- Left arm of a robot: links the elbow drive to the forearm's roll housing. 100 a year.
- Datum: the elbow's output face on its axis, x along the forearm, y up, z toward the drive.
- Elbow: flange 64 mm in diameter, six M5 threads 9 mm deep on a 54 mm circle, the first on x; a 5 mm dowel at y = 27, standing out 5 mm.
- Roll housing: flat face at z = 0.8, from y = −72.5 to −57. M6 threads at x = 26 and 40, dowels of 6 mm at x = 15 and 52, all at y = −64.5.
- Three cable sleeves, 4 to 4.5 mm, leave the elbow's hollow axis and enter an 11 mm hole at (0, −64.5). They must not rub on the drive's fixed ring, which surrounds the flange from z = 1.5 on.
- Upper arm housing: keep within 55 mm radius wherever the plate passes above y = 44. The forearm swings 60° up and 90° down.
- Load: 52 N·m about the elbow, 17 N·m sideways.

Both neighbours face the same side, so one flat plate can join them, and the cables can run between in its face. I mill it from 6061, 10.8 mm thick.

The elbow's flange sits in a 0.8 mm recess, which brings the plate's face level with the roll housing. The screw heads are sunk in the back. At the housing, the two dowels are 37 mm apart and take the turning load, about 1.4 kN each, so the M6 screws only clamp.

The cable groove is 14 mm wide and 7.3 mm deep, so the three sleeves lie side by side. It passes between two of the elbow's screws. A shallow recess, 3.5 mm wider on each side, takes a thin cover that keeps the sleeves off the drive's fixed ring.

Beside that recess, 66 mm of full-thickness plate takes the sideways 17 N·m with about 13 MPa. The top is rounded to 41.5 mm and clears the upper arm.

CAD program (CadQuery, mm):

```python
"""Forearm plate left."""

import cadquery as cq

FOREARM_DROP = 99
CLEAR = {5: 5.5, 6: 6.6}
COUNTERBORE = {5: 9.5, 6: 11}
PILOT_PLAY = 0.03
SLIP = 0.02

DOWEL_D = 6
REGISTER = 0.8  # depth to which a driven link sits over the output flange

# Output flange of the elbow's drive, size 25
FLANGE = 64
OUT_PCD = 54
OUT_DOWEL_D = 5

DRIVE_END = 126  # of the size 17 drive in the roll housing

ELBOW_BAR = 44
PLATE_BACK = -10
J4_Y = 110  # from the elbow's axis forward to the output face of the drive in the roll housing
LUG_TOP = 42
LUG_FOOT = 26.5
LUG_SCREW_Y = 34.5
FOREARM_GROOVE = 6.5
FOREARM_GROOVE_W = 14
GROOVE_LEDGE = 3.5
LUG_SCREWS = (70, 84)
LUG_DOWELS = (58, 95)

# The recess over the cable groove, between the centres of its round ends
cover_y0 = LUG_TOP - FOREARM_DROP + FOREARM_GROOVE_W / 2 + 2
cover_y1 = -FLANGE / 2 + 4
cover_w = FOREARM_GROOVE_W + 2 * GROOVE_LEDGE
groove_y = LUG_SCREW_Y + 1.5 - FOREARM_DROP

r, foot = ELBOW_BAR - 2.5, LUG_FOOT + 0.3 - FOREARM_DROP
front, rear = LUG_DOWELS[0] - J4_Y - 9, DRIVE_END - J4_Y
corners = [(front, foot, 3), (rear, foot, 5), (r + 22, r, r), (-r + 6, r, r), (front, foot + 22, 10)]

plate = (
    cq.Workplane("XY", origin=(0, 0, REGISTER))
    .polyline([(x, y) for x, y, _ in corners])
    .close()
    .extrude(PLATE_BACK - REGISTER)
)
for x, y, radius in corners:
    corner = cq.selectors.NearestToPointSelector((x, y, (PLATE_BACK + REGISTER) / 2))
    plate = plate.edges(corner).fillet(radius)

# The pilot by which the plate sits on the output flange, the cable groove and the dowel holes
top = cq.Workplane("XY", origin=(0, 0, REGISTER))
plate = (
    plate.copyWorkplane(top)
    .pushPoints([(0, 0)])
    .circle((FLANGE + PILOT_PLAY) / 2)
    .cutBlind(-REGISTER)
    .pushPoints([(0, (cover_y0 + cover_y1) / 2)])
    .slot2D(cover_y1 - cover_y0 + cover_w, cover_w, 90)
    .cutBlind(-REGISTER)
    .pushPoints([(0, groove_y / 2)])
    .slot2D(-groove_y + FOREARM_GROOVE_W, FOREARM_GROOVE_W, 90)
    .cutBlind(-FOREARM_GROOVE - REGISTER)
    .pushPoints([(0, OUT_PCD / 2)])
    .hole(OUT_DOWEL_D + SLIP)
    .pushPoints([(z - J4_Y, LUG_SCREW_Y - FOREARM_DROP) for z in LUG_DOWELS])
    .hole(DOWEL_D + SLIP)
)

# Screws from the back, where the workplane's y points down the plate
back = cq.Workplane(cq.Plane(origin=(0, 0, PLATE_BACK), xDir=(1, 0, 0), normal=(0, 0, -1)))
plate = (
    plate.copyWorkplane(back)
    .polarArray(OUT_PCD / 2, 0, 360, 6)
    .cboreHole(CLEAR[5], COUNTERBORE[5], 5.2)
    .pushPoints([(z - J4_Y, FOREARM_DROP - LUG_SCREW_Y) for z in LUG_SCREWS])
    .cboreHole(CLEAR[6], COUNTERBORE[6], 6.2)
)

# The left plate is the mirror image of the piece as drawn
result = plate.mirror("YZ")
```
